Behind the key film of a lab instrument we need a layer that closes the display and lamp openings, hides unlit displays and supports the film. It lies on a flat steel panel inside a frame 2 mm high, whose opening is 254 x 63 mm with 2 mm corners.

With u across from the middle and v up the panel, the opening's centre is at u 0, v 41. Key stems of 3.5 mm come through at (−87, 51), (−87, 39), (−87, 27), (−59, 51), (−31.5, 27), (−12, 27), (12, 27), (31.5, 27), (59, 51), (59, 28) and (83, 39). They move 0.25 mm. The film on top is 0.3 mm thick, its keys rise another 0.5 mm and must stay below the frame's face, and the smallest key is 10 mm high. Gloves and damp cloths touch the front. Yearly need: 400.

Light must pass only at the displays and lamps, and the panel and the film block it elsewhere, so a plain smoked sheet is enough: displays and lamps shine through, and stay dark when off. Polycarbonate is tough enough for a thin sheet that is pressed all day. It is laser cut, which needs no tool.

The frame sets the thickness. With 1 mm here, 0.3 mm of film and 0.5 mm of raised key, the stack is 1.8 mm, so the keys end 0.2 mm below the frame's face.

The outline is 253.6 x 62.6 mm, 0.2 mm clear all round. Each stem has an 8 mm hole. That is 2.25 mm of clearance round the stem, so the film can give as the key goes down. It is also smaller than the smallest key, so the film rests on solid sheet all round the key. There are no openings for displays or lamps, which keeps liquid out of them.

The part in FreeCAD (millimetres):

```python
"""Keypad backer. Smoked sheet that closes the display and lamp windows."""

import FreeCAD as App
import Part
from FreeCAD import Vector

PAD_V = 41
PAD_W = 262
PAD_H = 71
PAD_R = 6
PAD_RIM = 4
BACKER_T = 1
BACKER_HOLE = 8
KEYS = [(-87, 51, 23, 10), (-87, 39, 23, 10), (-87, 27, 23, 10), (-59, 51, 15, 11), (-31.5, 27, 15, 11), (-12, 27, 19, 11),
        (12, 27, 19, 11), (31.5, 27, 15, 11), (59, 51, 15, 11), (59, 28, 15, 11), (83, 39, 22, 13)]


def punch(sheet, d, places, reach=8):
    """Cuts round holes through the sheet at these places."""
    return sheet.cut([Part.makeCylinder(d / 2, reach, Vector(x, y, -reach / 2)) for x, y in places])


def pad_sheet(t):
    w = PAD_W - 2 * PAD_RIM - 0.4
    h = PAD_H - 2 * PAD_RIM - 0.4
    sheet = Part.makeBox(w, h, t, Vector(-w / 2, PAD_V - h / 2, 0))
    corners = [e for e in sheet.Edges if abs(e.CenterOfMass.z - t / 2) < 1e-6]
    return sheet.makeFillet(PAD_R - PAD_RIM, corners)


result = punch(pad_sheet(BACKER_T), BACKER_HOLE, [key[:2] for key in KEYS])
Part.show(result)
```
